An air shower's right side case, a sheet-metal box, needs a bottom that closes it and ties it to the booth's base; 500 are needed a year. Measure from the middle of the case's inner wall face, across and into the case. The end walls' inner faces are at ±499, the inner wall's back at 1 and the outer wall's inner face at 249; in both rear corners a 1 mm return flange of the outer wall lies inside the end wall, reaches forward to 225, and has a bend of 4 inner radius. M6 nuts wait in the base at ±350, 45 and 130 deep, and sleeves for M10 floor anchors at ±290, 95 deep. The base's top is flat as far as 236 deep and ends at 240; the outer wall runs down past it. About 1.3 kN of weight comes down through the walls, and the stand of a 9 kg blower is welded on top. The room is dry and carries air that has passed only a coarse filter.

The foot has to fill the case, reach all four walls and lie flat on the base. A tray does this: 1.5 mm stainless 304, laser-cut and folded, 997.8 x 247.8, which leaves 0.1 a side so that it slides in.

Four flanges 20 high stand up against the walls and give room for spot welds, so no bead appears on a face that shows. They stop 0.15 short of each other at the corners. Both rear corners are notched 5 across and 24 deep, because the outer wall's return flanges stand there; the notches are filled with sealant later.

The outer wall's share of the weight comes in by the rear flange, 13 beyond the flat of the base, and bends the sheet there. Even if all 1.3 kN came that way, 1300 x 13 = 16,900 N mm on a section of 988 x 1.5² / 6 = 370 mm³ would give 46 MPa, against a yield of about 210, so bending doesn't set the gauge. The four bolt holes are 8 for M6 bolts, which lets the case shift 1 mm any way before it is tightened. The two anchor holes are 12 for M10.

The part in CadQuery (millimetres):

```python
"""Right foot."""

import cadquery as cq

DEPTH = 1000
RIGHT_W = 250
SKIN_T = 1
DECK_T = 1.5
FIT = 0.1  # a side, where one folded piece slides into another
CORNER_GAP = 0.15  # each flange of a tray stops short of its neighbour
SET_HOLE = 8  # for the M6 bolts that hold the cases on the base and the roof between the cases
WALL_R = 4
FOOT_BOLTS = [(x, deep) for x in (-350, 350) for deep in (45, 130)]  # across, and behind the inner wall
ANCHORS = [(-290, 95), (290, 95)]  # for M10 floor anchors
ANCHOR_HOLE = 12
FLANGE = 20
LAP_D = SKIN_T + WALL_R + FLANGE  # from the outer wall's outer face to the front edge of its return flanges, which lie inside the end walls


def channel(plane, width, height, t):
    """Section of a folded channel; inner radii are one thickness."""
    return (
        cq.Workplane(plane)
        .moveTo(-width / 2, height)
        .lineTo(-width / 2, 2 * t)
        .tangentArcPoint((2 * t, -2 * t))
        .lineTo(width / 2 - 2 * t, 0)
        .tangentArcPoint((2 * t, 2 * t))
        .lineTo(width / 2, height)
        .lineTo(width / 2 - t, height)
        .lineTo(width / 2 - t, 2 * t)
        .tangentArcPoint((-t, -t))
        .lineTo(-width / 2 + 2 * t, t)
        .tangentArcPoint((-t, t))
        .lineTo(-width / 2 + t, height)
        .close()
    )


def tray(length, width, height, t):
    """Sheet on z = 0 with four flanges folded up, corner to corner."""
    pan = cq.Workplane("XY")
    for plane, across, along in (("XZ", length, width), ("YZ", width, length)):
        flanges = (
            cq.Workplane(plane)
            .pushPoints([(-(across - t) / 2, height / 2 + t), ((across - t) / 2, height / 2 + t)])
            .rect(t, height - 2 * t)
            .extrude(along / 2 - t - CORNER_GAP, both=True)
        )
        pan = pan.union(channel(plane, across, height, t).extrude(along / 2 - 2 * t, both=True)).union(flanges)
    return pan


def middle(span):
    return (span[0] + span[1]) / 2


def deck(width, t, gap):
    """Tray that fills a case, with a gap to outer wall and end faces; y is the depth behind the inner wall."""
    front, rear = SKIN_T + FIT, width - SKIN_T - gap
    pan = tray(DEPTH - 2 * (SKIN_T + gap), rear - front, FLANGE, t)
    return pan.translate((0, middle((front, rear)), 0))


def case_end(width, t):
    """Foot or lid: a deck that lies close on outer wall and end faces, notched round the wall's flanges."""
    notches = (
        cq.Workplane("XY")
        .pushPoints([(-DEPTH / 2, width), (DEPTH / 2, width)])
        .rect(2 * (2 * SKIN_T + WALL_R + FIT), 2 * (LAP_D + FIT))
        .extrude(FLANGE)
    )
    return deck(width, t, FIT).cut(notches)


width = RIGHT_W

bolt_holes = cq.Workplane("XY").pushPoints(FOOT_BOLTS).circle(SET_HOLE / 2).extrude(FLANGE, both=True)
anchor_holes = cq.Workplane("XY").pushPoints(ANCHORS).circle(ANCHOR_HOLE / 2).extrude(FLANGE, both=True)

foot = case_end(width, DECK_T).cut(bolt_holes).cut(anchor_holes)

result = foot
```
